The right foot of a driving toy robot splits lengthwise; design the half that faces the other foot. Places are (forward, height above floor); depth is from the seam.

- Outer half: posts 4.2 across stand 1 past the seam at (36.8, 11.7) and (-28.2, 11.6), for 2 x 8 screws. Its anti-tip lugs, radius 5 and 2 thick, are at (38.7, 5.8) and (-31.4, 6.8).
- Toe roller: radius 5.5, 4.8 wide, on a 2 x 10 pin at (21, 5.5), both centred on the seam. Up to 15 N, shared by both halves.
- Drive wheel: radius 10 at (-8, 10), depth 2.1 to 6.9.
- Ankle cover: outer face 10.9 deep; its hem has corners at (33, 27.6), (20, 19.6), (3, 12.4), (-11.5, 17.5), (-19, 23.4), rounded to radii of 25, 20, 26, 12 and 6, and runs on about level to toe and heel. Overlap it by 3.

The pelvis stands 13.2 deep. Keep the sole 3 off the floor. 200,000 a year.

With the pelvis at 13.2, the shoe may be 13 deep and no more. I make it an open shell of injection-moulded ABS, 1.6 thick, that leaves its mould straight off the seam.

The sole lies 3.5 above the floor, with two openings. The wheel's reaches 9.7 each way from the axle, which leaves about 1 mm where the tyre passes the sole's inner face. The roller's leaves 0.6 fore and aft, 0.4 beside. Beside it a post with a blind hole holds the pin's end; its share of the load is 7.5 N at most.

The upper edge follows the cover's hem 3 mm higher. At the lip the wall closes to 0.1 from the cover, so the joint looks tight and the cover is held in place. Half lugs at toe and heel complete the outer half's.

Two tubes take the posts, with the screw heads deep in pockets 4.4 across, out of sight between the feet.

The model, in FreeCAD:

```python
"""Right inner shoe. X is forward and Y the height above the floor, with the seam on the XY plane.
The left shoe is built first, its depth along +Z, and then mirrored: the right one's depth runs along -Z."""

import math
import FreeCAD as App
import Part
from FreeCAD import Vector

WALL = 1.6
DRAFT = 1
RIB_DRAFT = 0.6
SLIP = 0.05
PLAY = 0.1
FAR = 45  # beyond any half shell
CLEAR_D = 2.2
BOSS_D = 4.2
POCKET_D = 4.4
TUBE_D = 6.6
NEST, SEAT, LEAD = 1, 2.4, 0.3  # a boss enters its twin; a screw's head above the seam; lead-in
SOLE_Z = 3.5
SHOE_ROWS = ((2.8, -23.5, 34, 8, 6), (4.7, -29, 38.9, 12.4, 10), (7.5, -32, 41.4, 14.8, 12.2), (13, -33.2, 42.3, 15.6, 13),
             (20, -31.6, 41.3, 15.2, 13), (26, -29, 39.5, 14.2, 13), (33, -24.8, 37.2, 12.6, 12.7))
COVER_ROWS = ((12, -29.6, 39.4, 13.2, 10.9, 3.5), (20, -28.6, 38.9, 13, 10.9, 3.5), (26, -25, 37.3, 12.1, 10.9, 3.5),
              (31, -20, 35.6, 10.9, 10.5, 3.4), (36, -13.6, 32.3, 9, 9.2, 3.2), (40, -6.8, 27.4, 6.7, 7.1, 2.9),
              (43, 0.6, 21.8, 4.1, 4.5, 2.6), (44.7, 7.6, 15.8, 1.5, 1.7, 2.3), (45, 10.8, 12.8, 0.4, 0.45, 2))
SHOE_LIP = ((48, 30.6), (33, 30.6, 25), (20, 22.6, 20), (3, 15.4, 26), (-11.5, 20.5, 12), (-19, 26.4, 6), (-40, 26))
LIP_EDGE = 1.3
LUGS, LUG_R, LUG_HALF = ((38.7, 5.8), (-31.4, 6.8)), 5, 2  # the heel stays clear while the roller mounts a mat of 2
SHOE_SCREWS = ((36.8, 11.7), (-28.2, 11.6))
WHEEL_R = 10
TYRE_W = 3.8
WHEEL_IN = 2.1
AXLE = (-8, WHEEL_R)
ROLLER_R, ROLLER_HALF = 5.5, 2.4
ROLLER_AT = (21, ROLLER_R)
PIN_D = 2
PIN_L = 10


def eased(rows, count):
    """Rows at even steps on curves that pass through the given ones without overshooting them."""
    steps = [math.hypot(b[0] - a[0], max(abs(v - u) for u, v in zip(a[1:4], b[1:4]))) for a, b in zip(rows, rows[1:])]
    rates = [[(v - u) / h for u, v in zip(a, b)] for a, b, h in zip(rows, rows[1:], steps)]
    slopes = [rates[0]]
    for a, b, g, h in zip(rates, rates[1:], steps, steps[1:]):
        slopes.append([3 * (g + h) * p * q / ((2 * h + g) * q + (h + 2 * g) * p) if p * q > 0 else 0 for p, q in zip(a, b)])
    slopes.append(rates[-1])
    out = []
    for i in range(count):
        s, k = i * sum(steps) / (count - 1), 0
        while k < len(steps) - 1 and s > steps[k]:
            s, k = s - steps[k], k + 1
        t, h = s / steps[k], steps[k]
        out.append([(1 + 2 * t) * (1 - t) ** 2 * a + t * (1 - t) ** 2 * h * p + t * t * (3 - 2 * t) * b + t * t * (t - 1) * h * q
                    for a, b, p, q in zip(rows[k], rows[k + 1], slopes[k], slopes[k + 1])])
    return out


def walled(rows, wall, count, dome):
    """The rows of the surface that lies wall inside these (outside, if negative). dome: they close at the top."""
    fine, out = eased(rows, 1500), []
    pick, reach = (min, -1) if wall > 0 else (max, 1)
    low, high = rows[0][0], rows[-1][0]
    for y, *_, n in eased(rows, count):
        y = low + (y - low) * (1 - dome * wall / (high - low))
        near = [(r, reach * math.sqrt(max(wall**2 - (r[0] - y) ** 2, 0))) for r in fine if abs(r[0] - y) <= abs(wall) + 1e-6]
        x0, x1, depth = (pick(way * r[i] + d for r, d in near) * way for i, way in ((1, -1), (2, 1), (3, 1)))
        out.append((y, x0, x1, depth, n))
    return out


def station(y, x0, x1, depth, n, wedge, draft):
    """The section at height y: x0 to x1 wide on the seam, which it leaves with draft.
    n: 2 an ellipse, 4 nearly square. wedge: how much shallower it is toward x1."""
    half = (x1 - x0) / 2
    sunk = (math.tan(math.radians(draft)) * depth / half) ** (1 / (n - 1))
    half, high = half / (1 - sunk**n) ** (1 / n), depth / (1 - sunk)
    points = []
    for k in range(32):
        s, c = math.sin(k * math.pi / 16), -math.cos(k * math.pi / 16)
        r = (abs(s) ** n + abs(c) ** n) ** (-1 / n)
        points.append(Vector((x0 + x1) / 2 + half * r * s, y, high * (r * c - sunk) * (1 - wedge * r * s)))
    curve = Part.BSplineCurve()
    curve.interpolate(Points=points, PeriodicFlag=True, Parameters=[float(k) for k in range(33)])
    return Part.Wire([curve.toShape()])


def hull(rows, wall=0, dome=False, count=20, wedge=0):
    """The half body lofted upward through rows of (y, x0, x1, depth, n), or the body that lies wall inside it."""
    stations = walled(rows, wall, count, dome) if wall else eased(rows, count)
    body = Part.makeLoft([station(*r, wedge, 1.3 * DRAFT) for r in stations], True, False, False, 8)
    return body.common(Part.makeBox(400, 400, 100, Vector(-200, -200, 0))).Solids[0]


def outline(points, inset=0, z=0):
    """The anticlockwise outline through points (x, y) or (x, y, corner radius), moved inward."""
    corners, spots = [Vector(p[0], p[1], z) for p in points], []
    for k, p in enumerate(corners):
        a, b = (p - corners[k - 1]).normalize(), (corners[(k + 1) % len(corners)] - p).normalize()
        at, turn = p + Vector(0, 0, 1).cross(a + b) * (inset / (1 + a.dot(b))), math.atan2(a.cross(b).z, a.dot(b))
        r = max(points[k][2] - math.copysign(1, turn) * inset, 0.2) if len(points[k]) > 2 else 0
        run = r * math.tan(abs(turn) / 2)
        middle = at + (b - a).normalize() * (r / math.cos(turn / 2) - r) if r else at
        spots.append((at - a * run, middle, at + b * run, r))
    edges = []
    for (start, middle, end, r), after in zip(spots, spots[1:] + spots[:1]):
        if r:
            edges.append(Part.Arc(start, middle, end).toShape())
        edges.append(Part.LineSegment(end, after[0]).toShape())
    return Part.Wire(edges)


def prism(points, z0, z1, draft=DRAFT, inset=0):
    """The outline, true at z0, drawn to z1 and narrowing by the draft (widening, if that is negative)."""
    lean = abs(z1 - z0) * math.tan(math.radians(draft))
    return Part.makeLoft([outline(points, inset, z0), outline(points, inset + lean, z1)], True, True)


def oblong(x0, x1, y0, y1):
    return [(x0, y0), (x1, y0), (x1, y1), (x0, y1)]


def rod(at, d, z0, z1, draft, turn=0):
    """A round post or hole, d across at z0, narrowing toward z1 by the draft. turn: the angle of its seam line."""
    lean = (z1 - z0) * math.tan(math.radians(draft))
    cone = Part.makeCone(d / 2, d / 2 - lean, z1 - z0)
    return cone.rotated(Vector(0, 0, 0), Vector(0, 0, 1), turn).translated(Vector(at[0], at[1], z0))


def spun(profile, at):
    """A round form standing at a place, from its profile of (radius, z)."""
    face = Part.Face(Part.makePolygon([Vector(r, 0, z) for r, z in profile + profile[:1]]))
    return face.revolve(Vector(0, 0, 0), Vector(0, 0, 1), 360).translated(Vector(at[0], at[1], 0))


def rim(solid, body, sides):
    """The edges of solid that lie on both body and sides, off the seam."""
    skins = [Part.Compound([f for f in body.Faces if not isinstance(f.Surface, Part.Plane)]), Part.Compound(sides.Faces)]
    edges = []
    for e in solid.Edges:
        middle = e.valueAt((e.FirstParameter + e.LastParameter) / 2)
        if middle.z > 0.05 and all(s.distToShape(Part.Vertex(middle))[0] < 0.01 for s in skins):
            edges.append(e)
    return edges


def panel(body, sides, edge):
    """A raised panel: what the prism sides cuts from body, with its edge rounded."""
    cut = body.common(sides).Solids[0]
    return cut.makeFillet(edge, rim(cut, body, sides))


def tube(at):
    return rod(at, TUBE_D, 0, FAR, -RIB_DRAFT, 188)  # the seam line runs inside the heel's wall


def nest(at):
    r, hole = BOSS_D / 2 + SLIP, CLEAR_D / 2
    return spun([(0, 0), (r + LEAD / 2, 0), (r, LEAD), (r, NEST), (hole, NEST), (hole, SEAT), (0, SEAT)], at)


def pocket(at):
    return rod(at, POCKET_D, SEAT, FAR, -RIB_DRAFT)


def seat(at, d, mouth, floor):
    """A hole for a pin, with a lead-in at its mouth."""
    r, way = d / 2, math.copysign(1, floor - mouth)
    return spun([(0, mouth - way * SLIP), (r + LEAD + SLIP, mouth - way * SLIP), (r, mouth + way * LEAD), (r, floor), (0, floor)], at)


SHOE_INNER = tuple((z, heel, toe, inner, 4) for z, heel, toe, _, inner in SHOE_ROWS)
COVER_INNER = tuple((z, heel, toe, inner, n) for z, heel, toe, _, inner, n in COVER_ROWS)


def shoe_sides(sole, inset=0):
    """A shoe seen from the side: a flat sole under a wavy lip."""
    return prism([(SHOE_LIP[-1][0], sole), (SHOE_LIP[0][0], sole), *SHOE_LIP], 0, 20, DRAFT, inset)


def shoe_skin(rows, wedge):
    lug = Part.makeCylinder(LUG_R, LUG_HALF)
    lug = lug.makeFillet(0.9 * LUG_HALF, [e for e in lug.Edges if e.CenterOfMass.z > LUG_HALF - 1e-6])
    skin = panel(hull(rows, wedge=wedge), shoe_sides(-5), LIP_EDGE)
    skin = skin.common(prism(oblong(-60, 60, SOLE_Z, 60), 0, 20))
    for x, y in LUGS:
        # the lug's seam line faces into the shoe
        turned = lug.rotated(Vector(0, 0, 0), Vector(0, 0, 1), 180 if x > 0 else 0)
        skin = skin.fuse(turned.translated(Vector(x, y, 0)))
    return skin.removeSplitter()


def shoe_hollow(rows, cover, wedge, well, reach):
    """well, reach: how far from the seam and from the axle the sole is open for the wheel."""
    x, z = ROLLER_AT
    hollow = hull(rows, WALL, wedge=wedge).common(shoe_sides(SOLE_Z, WALL))
    hollow = hollow.fuse(hull(cover, -2 * SLIP, True, wedge=wedge))
    hollow = hollow.fuse(prism(oblong(AXLE[0] - reach, AXLE[0] + reach, 0, SOLE_Z + 4), 0, well))
    hollow = hollow.fuse(prism(oblong(x - ROLLER_R - 0.6, x + ROLLER_R + 0.6, 0, SOLE_Z + 4), 0, ROLLER_HALF + 0.4))
    hollow = hollow.removeSplitter()
    hollow = hollow.cut(rod(ROLLER_AT, BOSS_D, ROLLER_HALF + 0.2, 20, -RIB_DRAFT, 270))
    return hollow.fuse(seat(ROLLER_AT, PIN_D + SLIP, ROLLER_HALF + 0.2, PIN_L / 2 + PLAY))


def inner_shoe_skin():
    return shoe_skin(SHOE_INNER, 0).cut([pocket(at) for at in SHOE_SCREWS])


def inner_shoe_hollow():
    hollow = shoe_hollow(SHOE_INNER, COVER_INNER, 0, WHEEL_IN + WHEEL_W + 0.5, WHEEL_R - 0.3)
    hollow = hollow.cut([tube(at) for at in SHOE_SCREWS])
    return hollow.fuse([nest(at) for at in SHOE_SCREWS])


def make_left_inner_shoe():
    return inner_shoe_skin().cut(inner_shoe_hollow()).removeSplitter()


WHEEL_W = TYRE_W + 1
part = make_left_inner_shoe()

result = part.mirror(Vector(0, 0, 0), Vector(0, 0, 1))
Part.show(result)
```
